Where a 12.5 mm cable leaves a charging cable's control box, something must keep water out and stop the cable from kinking at the wall. Design that piece. x runs outward along the cable from the wall's outer face.

- Wall 4.8 mm thick, leaning 1° inward toward the back of the box
- U-notch in the wall: 9.5 mm radius round the cable, opening to 9.8 at the rim, 14 mm above the cable's axis
- A lid closes the notch from above; on the axis its flat rim reaches inward to x -2.8, and its 2.5 mm sponge seal crosses from x -1.75 to 0.75
- Inside, a cable grip begins at x -8 and takes all pull
- The cable may be bent any way, but not tighter than 38 mm
- Outside: no longer than 50 mm
- IP65, outdoors
- Fitted with its cable, without tools
- 40,000 a year, two per product

A soft piece that fills an open notch has to seal on three sides: cable, notch and lid. TPU does this, and injection moulding forms it in one shot.

- **Notch:** a groove takes the wall between an inner flange of 2.6 mm and the outer body. The neck is 0.3 mm larger than the notch and flares 1.1 mm toward the rim, so it wedges in as it is pushed down.
- **Lid:** from x -5.8 to -1.5 the top stands 0.3 mm proud. The lid's rim squeezes its outer end, in a strip about 1 mm wide just inside the sponge seal.
- **Cable:** the 11.9 mm bore grips the sheath by 0.3 mm a side.
- **Bending:** the body reaches 32 mm out and tapers from 28 to 24 mm. Eight slots, 1.5 mm wide, cut in from alternate sides to 2 mm past the axis, so it flexes like a chain. They open into the bore, so only the first 12 mm, up to the first slot, seals.

CAD program (CadQuery, mm):

```python
"""Boot."""

import math

import cadquery as cq

DRAFT = 0.6
CABLE_D = 12.5
SEAL_BORE = CABLE_D / 2 - 0.3  # radius of all that seals on the sheath
RIM = 4.8
SEAM_Z, ENTRY_Z, NOTCH_R = 42, 28, 9.5
SEAT_LEAN = 1
BOOT_L, BOOT_R, BOOT_TIP_R, BOOT_PITCH, BOOT_SLOT = 32, 14, 11.8, 6.2, 1.5
BOOT_SLOTS = [(5.5 + k * BOOT_PITCH / 2, 1 if k % 2 else -1) for k in range(8)]  # place, open side
SLOT_OVERLAP, BOOT_SQUEEZE, BOOT_FLARE = 2, 0.3, 1.1


def cable_seat(radius, x0, x1, flare=0.3, proud=0):
    """A U round the cable, up to the seam."""
    top = SEAM_Z - ENTRY_Z + proud
    return (
        cq.Workplane("YZ", origin=(x0, 0, 0))
        .moveTo(radius, 0)
        .lineTo(radius + flare, top)
        .lineTo(-radius - flare, top)
        .lineTo(-radius, 0)
        .threePointArc((0, -radius), (radius, 0))
        .close()
        .extrude(x1 - x0)
    )


def boot_slot(x, side):
    """A drafted slot across the boot, open to +y or -y."""
    slot = (
        cq.Workplane("XZ", origin=(x, BOOT_R + 1, 0))
        .rect(BOOT_SLOT, 40)
        .extrude(BOOT_R + 1 + SLOT_OVERLAP, taper=DRAFT)
    )
    return slot if side == 1 else slot.rotate((0, 0, 0), (1, 0, 0), 180)


# groove for the wall, whose flat seats lean inward toward the floor
seam = SEAM_Z - ENTRY_Z
shift = (seam + BOOT_R) * math.tan(math.radians(SEAT_LEAN))
groove = (
    cq.Workplane("XZ")
    .polyline([(0, seam), (-RIM, seam), (-RIM - shift, -BOOT_R), (-shift, -BOOT_R)])
    .close()
    .extrude(2 * BOOT_R, both=True)
)

sleeve = (
    cq.Workplane("XY")
    .polyline([(1, 0), (1, BOOT_R - 0.1), (BOOT_L, BOOT_TIP_R), (BOOT_L, 0)])
    .close()
    .revolve(360, (0, 0, 0), (1, 0, 0))
    .faces(">X")
    .edges()
    .fillet(2.5)
)

boot = (
    cable_seat(BOOT_R - 1.5, -RIM - 2.6, 2)
    .cut(groove)
    .union(cable_seat(NOTCH_R + BOOT_SQUEEZE, -RIM - 1, 1, BOOT_FLARE))  # wedges into the notch
    .union(cable_seat(NOTCH_R, -RIM - 1, -1.5, proud=BOOT_SQUEEZE))  # the lid bears on its outer end, inside the sponge seal
    .union(sleeve)
    .cut(cq.Workplane("YZ").circle(SEAL_BORE).extrude(1.5 * BOOT_L, both=True))
)
for x, side in BOOT_SLOTS:
    boot = boot.cut(boot_slot(x, side))

result = boot
```
